Shaft for a 1.5 kW servo motor, up to 4,000 rpm. All stations are from the mounting face, positive toward the free end.

- Customer's end: 24 h6, plain, from 5 to the tip at 55.
- Rubber oil seal for 30 mm, at 3 to −4, pushed on from the tip.
- Front bearing 30 × 62 × 16, at −6 to −22, also from the tip. It must be locked on both ways.
- Rotor core, bore 36 H7, at −26 to −92, from the rear.
- Rear bearing 20 × 47 × 14, at −102 to −116, free to float in its housing.
- Encoder coupling, bore 7 H6, at −117 to −120.5, pressed on.

The tip takes 980 N sideways and 490 N endways. Torque peaks at 42 N m, and the core must not slip. We make 20,000 a year.

Loads first: at the shoulder behind the 24 mm end, bending is 980 × 50 / 1,357 = 36 MPa and peak torque adds 15 MPa of shear. Plain C45 carries that easily, so the fits decide the shape. It is turned from bar, hardened where the seal runs, and ground between 60° centres.

The diameters fall away from a 38 mm collar toward both ends, so everything slides on from its own side. The collar stops the front bearing on one face and the core on the other. Its chamfers are only 0.2 mm, for the core's sake: with 0.5 mm the collar's rear face would end at 37 mm, just where the 0.5 mm chamfer of the core's bore begins, and the two would meet on an edge. With 0.2 mm the face reaches 37.6 mm, which gives the core a seat 0.3 mm wide. A groove of 28.6 × 1.6 takes a circlip that locks the bearing from the front.

The seal land is 29.97, just under the bearing's bore, so the bearing passes over it without scraping. It begins with a 30° lead-in from 27.2 mm, which spares the seal's lip.

The core's seat is 36.06, to be shrunk on. 42 N m needs about 2 MPa of pressure there, and even 0.02 mm of interference gives about 40. Behind it a 26 mm neck forms the rear bearing's shoulder, and a 7.02 stub takes the coupling.

The part in CadQuery (millimetres):

```python
"""Shaft."""

import cadquery as cq
from math import radians, tan

LEAD_IN = 0.5
SLIP = 0.03
CORE_FIT = 0.06
BEARING_FIT = 0.01
STUB_FIT = 0.02
SHAFT_D, SHAFT_L, SHAFT_USABLE = 24, 55, 50
CORE_BORE = 36
CORE_DISH = 2
MAGNET_L = 32
SPACER_T = 1
BALANCE_T = 1.5
CORE_FRONT = -26
CORE_L = 2 * (MAGNET_L + BALANCE_T) + SPACER_T
COLLAR_D, NECK_D = 38, 26
COLLAR_EDGE = 0.2               # small, so that the core seats outside its bore's chamfer
CENTRE_D = 3                    # 60 degree centres for grinding
FRONT_BEARING = (30, 62, 16)
REAR_BEARING = (20, 47, 14)
FRONT_BEARING_AT, REAR_BEARING_AT = -6, -102    # their front faces
FRONT_BEARING_REAR = FRONT_BEARING_AT - FRONT_BEARING[2]
CLIP_GROOVE_D = 28.6
CLIP_GROOVE_W = 1.6
SEAL_LEAD = 2.4
STUB_D = 7
DOG_T = 3
DOG_BOSS = 0.5
DOG_AT = REAR_BEARING_AT - REAR_BEARING[2] - 1


def lean(height, angle):
    return abs(height) * tan(radians(angle))


SHAFT_REAR = DOG_AT - DOG_BOSS - DOG_T
SHAFT_STEPS = [
    (SHAFT_D - BEARING_FIT, SHAFT_L - SHAFT_USABLE),
    (FRONT_BEARING[0] - SLIP, FRONT_BEARING_AT + CLIP_GROOVE_W),
    (FRONT_BEARING[0] + BEARING_FIT, FRONT_BEARING_REAR),
    (COLLAR_D, CORE_FRONT),
    (CORE_BORE + CORE_FIT, CORE_FRONT - CORE_L + CORE_DISH),
    (NECK_D, REAR_BEARING_AT),
    (REAR_BEARING[0] + BEARING_FIT, DOG_AT),
    (STUB_D + STUB_FIT, SHAFT_REAR),
]


def stepped(steps, start, chamfer_of=lambda d: 0.3):
    """Contour of a stepped shaft, with a chamfer wherever a step stands proud."""
    points, sizes = [], [0, *[d for d, _ in steps], 0]
    for before, (d, end), after in zip(sizes, steps, sizes[2:]):
        edge = chamfer_of(d)
        points += [(d / 2 - edge, start), (d / 2, start - edge)] if d - before > 2 * edge else [(d / 2, start)]
        points += [(d / 2, end + edge), (d / 2 - edge, end)] if d - after > 2 * edge else [(d / 2, end)]
        start = end
    return points


def shaft_contour():
    """With the long lead-in for the oil seal on its second step."""
    points = stepped(SHAFT_STEPS, SHAFT_L, lambda d: COLLAR_EDGE if d == COLLAR_D else LEAD_IN if d > REAR_BEARING[0] else 0.3)
    r, z = SHAFT_STEPS[1][0] / 2, SHAFT_STEPS[0][1]
    return [*points[:3], (r - lean(SEAL_LEAD, 30), z), (r, z - SEAL_LEAD), *points[5:]]


centre_depth = CENTRE_D / 2 / tan(radians(30))

shaft = (
    cq.Workplane("XZ")
    .polyline([
        (0, SHAFT_L - centre_depth),
        (CENTRE_D / 2, SHAFT_L),
        *shaft_contour(),
        (CENTRE_D / 2, SHAFT_REAR),
        (0, SHAFT_REAR + centre_depth),
    ])
    .close()
    .revolve(360, (0, 0, 0), (0, 1, 0))
)

clip_groove = (
    cq.Workplane("XY", origin=(0, 0, FRONT_BEARING_AT))
    .circle(COLLAR_D / 2)
    .circle(CLIP_GROOVE_D / 2)
    .extrude(CLIP_GROOVE_W)
)

result = shaft.cut(clip_groove)
```
